- Keeps a battery pack away from the lid of its tube, so that fuses and sockets on the pack's end have room.
- Datum: the tube's axis and end face. The bore is 73.7 mm.
- The pack's flat end, 72 mm in diameter, lies 26 mm in.
- The lid's plug ends 11 mm in; it is a ring 56 mm inside. On it lies a foam ring, 72 mm outside and 50 mm inside, which should be squeezed from 8 to 6 mm.
- On the pack's end: a fuse cover 36 x 12 mm, 8 mm high, in the middle; two sockets 10 x 8 mm, 6 mm high, centred at x 15, y ±13.5.
- The pack weighs 1.18 kg; a bump at 2.1 g drives it against the spacer with 24 N.
- Dry. 2 a year.

The length follows from the stack: 26 - 11 - 6 = 9 mm. With that, closing the lid squeezes the foam as wanted and the pack can't rattle.

The piece is a short ring, 72 mm outside, with 0.85 mm of play all round in the tube. Its 3 mm wall leaves 66 mm inside; the sockets' outer corners reach only 53 mm across. At the foam's end a flange 3 mm thick turns in to 56 mm, the same as the lid's plug, so the foam is pressed between two equal faces and not cut by a thin edge.

24 N on 650 mm² of wall is 0.04 MPa, so strength decides nothing. PETG, printed on the flange, needs no support. Small bevels on the outer edges let it slide into the bore.

The part in CadQuery (millimetres):

```python
"""Short pack spacer. z = 0 is the flange's face on the foam, 17 mm in from the tube's end face; z runs inward, to the pack."""

import cadquery as cq

BATTERY = dict(x=62, length=240, d=88.9, raw=71.6, bore=73.7, seat=75, lid=88.5, hollow=56, screws=41, ring=70)
PLUG_L = 11
PACK_D = 72
PACK_L = 156
PAD_SQUEEZED = 6
POWER_ROOM, PACK_SPACER_WALL = 58, 3  # from the tube's other end to the pack; the ring's wall
SERVICE_ROOM = BATTERY["length"] - PACK_L - POWER_ROOM


def revolved(*points):
    """An outline of (radius, z) corners, revolved about z."""
    return cq.Workplane("XZ").polyline(points).close().revolve(360, (0, 0), (0, 1))


room = SERVICE_ROOM

rim, length = PACK_D / 2, room - PLUG_L - PAD_SQUEEZED
spacer = revolved((BATTERY["hollow"] / 2, 0), (rim - 0.6, 0), (rim, 0.6), (rim, length - 0.6), (rim - 0.6, length), (rim - PACK_SPACER_WALL, length),
                  (rim - PACK_SPACER_WALL, PACK_SPACER_WALL), (BATTERY["hollow"] / 2, PACK_SPACER_WALL))

result = spacer
```
